A robot that swims upright wants its weight low. Its 2.4 kg battery, 136 mm wide and 100 mm long, rests on two of these supports, one 50 mm either side of the hull's centre plane and both running lengthwise. Each hangs from two M4 screws 124 mm apart, which come down through 8 mm spacer tubes and reach 6.5 mm below them. The battery's underside is level with the tubes' ends, and the hull's floor lies about 7 mm lower. A rib on that floor fills the middle 48 mm of its width. The space is dry, and any weight added down here is welcome. We need 200 a year.

Weight is wanted here, so steel is right where the rest of a robot would be aluminium. A flat bar cut by laser from 5 mm S235 needs only two tapped holes and zinc plating.

At 5 mm thick it leaves about 2 mm over the hull's floor, and the screws thread through its full thickness. It is 14 mm wide, so its inner edge, 43 mm from the centre plane, stays well clear of the floor rib. The length of 138 mm puts 7 mm of steel beyond each screw's centre. Each bar weighs about 75 g.

Strength is no issue. Half the battery's 24 N in the middle of the 124 mm span gives 372 N mm on 58 mm³, or 6 MPa. The corners are rounded 2 mm.

CAD program (CadQuery, mm):

```python
"""Ballast bar. Hangs on two screws, and carries the battery just above the hull's floor. Its top, on which the battery rests, is at Z = 0, and Y runs along the hull."""

import cadquery as cq

BALLAST_T = 5
BALLAST_W = 14
BALLAST_L = 138
BRIDGE_SCREW_Y = 62
SIDES = (-1, 1)

BALLAST_HOLES = [(0, end * BRIDGE_SCREW_Y) for end in SIDES]

bar = (
    cq.Workplane("XY")
    .rect(BALLAST_W, BALLAST_L)
    .extrude(-BALLAST_T)
    .edges("|Z")
    .fillet(2)
    .faces(">Z")
    .workplane(origin=(0, 0, 0))
    .pushPoints(BALLAST_HOLES)
    .hole(4)
)

result = bar
```
